On the tilt shaft of a camera head, one part must tell an optical sensor which side of level the camera is on, and also stop the shaft 3 degrees past its ±40 degrees of travel.

The shaft's seat is 11.96 mm across with two flats 10.46 mm apart, parallel to the vertical when the camera is level. The part is clamped there between a 14 mm collar and an 18 mm spacer. The sensor stands straight below. Its slot is 3.2 mm wide, and runs from 12 mm below the shaft's centre to a floor at 18.7 mm. Two fixed pins with 7 mm rubber sleeves stand 17.5 mm from the centre. One is 54.5 degrees to one side of straight down, and the other 100.5 degrees to the other side. The drive can press on them with 2 N m, and a push on the camera with 3 N m. We make 1,000 machines a year.

One flat sector does both jobs. Its leading edge points straight down at level, so the beam is shaded on one side of level and open on the other. The sector spans 46 degrees. It therefore still covers the beam at the 43 degree stop, and its two edges meet the two sleeves at 43 degrees each way.

The radius is 18 mm, which reaches the sleeves and clears the slot's floor by 0.7 mm. Round the shaft is a 24 mm disc that just reaches the level of the sensor's top.

The sheet is 2 mm stainless 304, with 0.6 mm of air on each side in the slot. At the stop, 3 N m is 175 N on the edge. That bends the sector's root by only about 31 MPa. The flats see some 135 MPa on average if the clamping carried nothing. Laser cutting gives edges and flatted bore in one pass, so they stay in line.

The model, in build123d:

```python
"""Vane. The leading edge of its sector meets the sensor's beam at level, so the beam tells which way home lies. Each edge meets a padded pin past the travel.
It is drawn lying flat: z is the shaft's axis, and -y points straight down when the camera is level."""

import math
from build123d import *

CLUTCH_BORE = 12
CLUTCH_FLATS = 10.5
VANE_T, VANE_R, VANE_HUB_D, VANE_ANGLE = 2, 18, 24, 46
CUT, COMMON = Mode.SUBTRACT, Mode.INTERSECT


def sin(degrees):
    return math.sin(math.radians(degrees))


def cos(degrees):
    return math.cos(math.radians(degrees))


def polar(r, angle):
    return r * cos(angle), r * sin(angle)


def discs(d, *spots):
    with BuildSketch() as s:
        with Locations(*(spots or [(0, 0)])):
            Circle(d / 2)
    return s.sketch


def rect(u0, u1, v0, v1, corner=0):
    with BuildSketch() as s:
        with Locations(((u0 + u1) / 2, (v0 + v1) / 2)):
            Rectangle(abs(u1 - u0), abs(v1 - v0))
        if corner:
            fillet(s.vertices(), corner)
    return s.sketch


def outline(*corners):
    """A polygon through (u, v), or (u, v, radius) for a round corner."""
    points = [c[:2] for c in corners]
    if sum(a[0] * b[1] - a[1] * b[0] for a, b in zip(points, points[1:] + points[:1])) < 0:
        points.reverse()
    with BuildSketch() as s:
        Polygon(*points, align=None)
        for u, v, radius in (c for c in corners if len(c) > 2):
            fillet(s.vertices().sort_by_distance((u, v, 0))[0], radius)
    return s.sketch


def flatted(d, flats):
    return discs(d) & rect(-d, d, -flats / 2, flats / 2)


def clutch_bore():
    return Rot(0, 0, 90) * flatted(CLUTCH_BORE + 0.15, CLUTCH_FLATS + 0.1)


with BuildPart() as p:
    with BuildSketch():
        Circle(VANE_R)
        add(outline((0, 0), polar(2 * VANE_R, 270), polar(2 * VANE_R, 270 + VANE_ANGLE)), mode=COMMON)
        Circle(VANE_HUB_D / 2)
        add(clutch_bore(), mode=CUT)
    extrude(amount=VANE_T)

result = p.part
```
